Design the upright pin on which a camera dolly's wheel knuckle steers.

It passes two frame ears, each 15 thick with a reamed 20 hole, and the 120 gap between them. The knuckle's two bronze bushes, bored 20, turn on it. The wheel pushes each bush sideways with up to 11.9 kN, in opposite directions, and the bushes' middles lie 6 to 7 mm from the ears. The pin goes in from above. Under the lower ear a washer, 32 across with a 9 hole, keeps it in. On top it must take an M12 eye bolt with an 18 long shank and a 30 collar. It should come out for service with hand tools. The yearly need is 60.

A pin that slides in from above needs a head, a smooth shank and a way to hold it below. I turn it from C45 bar.

The shank is 19.96, which gives the bushes a running fit and lets the pin slide through the reamed ears. It is 149.8 long, 0.2 shorter than ears and gap together, so the washer bears on the ear and not on the pin. An M8 thread, 22 deep, takes the washer's screw.

The head is 35 across, so it rests on the ear with a 7.5 wide ring and gives the eye bolt's 30 collar a full seat. It is 25 high, so the 18 shank ends within it.

At the lower ear the bush's force bends the pin by 11.9 kN × 6.65 mm = 79 N m. On a 20 mm shank that is about 100 MPa, which C45 carries without hardening.

The model, in FreeCAD:

```python
"""Kingpin."""

import FreeCAD as App
import Part
from FreeCAD import Vector

DOWN = Vector(0, 0, -1)
RUN = 0.04
FRAME_H = 120
EAR_T = 15
PIN_D = 20
KINGPIN_HEAD = 25


r, low = (PIN_D - RUN) / 2, 0.2 - FRAME_H - 2 * EAR_T
shank = Part.makeCylinder(r, -low, Vector(0, 0, low))
head = Part.makeCylinder(17.5, KINGPIN_HEAD)
pin = shank.fuse(head).removeSplitter()
rims = [e for e in pin.Edges if min(abs(e.CenterOfMass.z - z) for z in (low, KINGPIN_HEAD)) < 1e-4]
pin = pin.makeChamfer(1, rims)
pin = pin.cut(Part.makeCylinder(12 / 2, 29, Vector(0, 0, KINGPIN_HEAD), DOWN))
pin = pin.cut(Part.makeCylinder(8 / 2, 22, Vector(0, 0, low)))

result = pin
Part.show(result)
```
